A character display needs a frame that clamps its glass to its circuit board. We build 2,000 displays a year, one frame each, and can't pay for a press tool.

Datum: centre of the board's front face, x along the length. The glass is 72 x 40.8 mm, and its front must be held at z = 8.24. Under it, along y = ±18.5, run two rubber contact strips, 72 x 2.8 mm, each pushing up with 36 N. The characters fill the middle 56 x 21 mm.

The board is 1.6 mm thick, with six slots, 6.2 x 1.8 mm, at x = -31, 0 and 31, y = ±21.2, and grounded pads behind them. Tracks cross its face under the frame's edge and mustn't be touched. A backlight tab, 23 mm wide and 1 mm high, leaves at the right.

The frame enters a panel window of 82 x 45 mm, with an overlay at z = 10.9. Behind the board 5 mm are free.

Without a press tool, the frame is 0.46 mm DC01 sheet, turret punched, folded on a brake and nickel plated. The four walls leave open corners, so no welding is needed.

The face ends at z = 9.2. Two beads, sunk 0.5 mm along y = ±18.5, touch the glass at 8.24. They press right over the strips, so the glass isn't bent. They lie only 0.8 mm from the bends, a compromise forced by the strips' position.

Outside it measures 79.2 x 42.4 mm, which leaves the glass 0.34 mm on each long side. The window is 62.4 x 25.4 mm. The walls stop 0.2 mm above the tracks, and the right one is cut back to a 2.8 mm lip over the backlight's tab.

Six hooks, 5.6 mm wide on 2 mm necks, pass the slots and are twisted 25 degrees onto the grounded pads. Each holds 72 / 6 = 12 N. Under load a hook tips slightly and bears at the slot's edge, 1.44 mm along the wall and 0.67 mm across it from the neck's middle. The neck's root isn't twisted, so it bends both ways: 12 × 1.44 / 0.307 + 12 × 0.67 / 0.0705 + 13 = 183 MPa, against about 200 at yield. That holds, with little to spare.

The model, in CadQuery:

```python
"""Display bezel."""

import cadquery as cq

ON = (True, True, False)
LCD_T = 1.6
BEZEL_W, BEZEL_H, BEZEL_Z, BEZEL_T, BEND_R = 79.2, 42.4, 9.2, 0.46, 0.46
WALL_LONG, WALL_SHORT, LIP_Z = 74.4, 36.2, 2.8
WALL_GAP = 0.2  # the walls stand clear of the tracks
WINDOW_W, WINDOW_H, CORNER_R = 62.4, 25.4, 1
BEAD_L, BEAD_W, BEAD_Y, BEAD_DEEP = 71.4, 2, 18.5, 0.5
NOTCH_X, NOTCH_W, NOTCH_IN, NOTCH_DOWN, NOTCH_R = 25.3, 2, 1.1, 1.8, 0.5
TAB_PITCH = 31
TAB_X = (-TAB_PITCH, 0, TAB_PITCH)
TAB_W, TAB_H, TAB_NECK, TAB_TWIST = 5.6, 2, 2, 25  # hooks; those of the two walls point opposite ways
NECK_X = (TAB_NECK - TAB_W) / 2


def channel(span, length):
    outer = (
        cq.Workplane("XY", origin=(0, 0, WALL_GAP))
        .box(length, span, BEZEL_Z - WALL_GAP, centered=ON)
        .edges("|X and >Z")
        .fillet(BEND_R + BEZEL_T)
    )
    inner = (
        cq.Workplane("XY")
        .box(length, span - 2 * BEZEL_T, BEZEL_Z - BEZEL_T, centered=ON)
        .edges("|X and >Z")
        .fillet(BEND_R)
    )
    return outer.cut(inner)


def make_tab(twist):
    step = {"rotate": (0, 0, -twist / 2), "offset": (0, 0, -(WALL_GAP + LCD_T) / 2)}
    neck = (
        cq.Workplane("XY", origin=(0, 0, WALL_GAP))
        .rect(TAB_NECK, BEZEL_T)
        .transformed(**step)
        .rect(TAB_NECK, BEZEL_T)
        .transformed(**step)
        .rect(TAB_NECK, BEZEL_T)
        .loft()
    )
    hook = (
        cq.Workplane("XY")
        .box(TAB_W, BEZEL_T, TAB_H, centered=ON)
        .translate((-NECK_X, 0, -LCD_T - TAB_H))
        .rotate((0, 0, 0), (0, 0, 1), -twist)
    )
    return neck.union(hook)


bezel = channel(BEZEL_H, WALL_LONG).union(
    channel(BEZEL_W, WALL_SHORT).rotate((0, 0, 0), (0, 0, 1), 90)
)
bezel = bezel.edges("|Z").edges(">Z").fillet(CORNER_R)

# the right wall is a lip, over the backlight's tab
bezel = bezel.cut(
    cq.Workplane("XY", origin=(BEZEL_W / 2, 0, 0))
    .box(3 * BEZEL_T, WALL_SHORT, BEZEL_Z - LIP_Z, centered=ON)
)

window = (
    cq.Workplane("XY", origin=(0, 0, BEZEL_Z - BEZEL_T))
    .box(WINDOW_W, WINDOW_H, BEZEL_T, centered=ON)
    .edges("|Z")
    .fillet(CORNER_R)
)
bezel = bezel.cut(window)

# two sunk beads press the glass onto the strips
beads = (
    cq.Workplane("XY")
    .rarray(1, 2 * BEAD_Y, 1, 2)
    .slot2D(BEAD_L, BEAD_W)
    .extrude(-BEAD_DEEP, taper=45)
)
bezel = bezel.union(beads.translate((0, 0, BEZEL_Z - BEZEL_T)))
bezel = bezel.cut(beads.translate((0, 0, BEZEL_Z)))

notches = (
    cq.Workplane("XY", origin=(0, 0, BEZEL_Z))
    .rarray(2 * NOTCH_X, BEZEL_H, 2, 2)
    .box(NOTCH_W, 2 * NOTCH_IN, 2 * NOTCH_DOWN)
    .edges("|Y")
    .fillet(NOTCH_R)
)
bezel = bezel.cut(notches)

# six tabs pass through the board's slots and are twisted behind it
tab = make_tab(TAB_TWIST)
for x in TAB_X:
    placed = tab.translate((x + NECK_X, (BEZEL_H - BEZEL_T) / 2, 0))
    bezel = bezel.union(placed).union(placed.rotate((0, 0, 0), (0, 0, 1), 180))

result = bezel
```
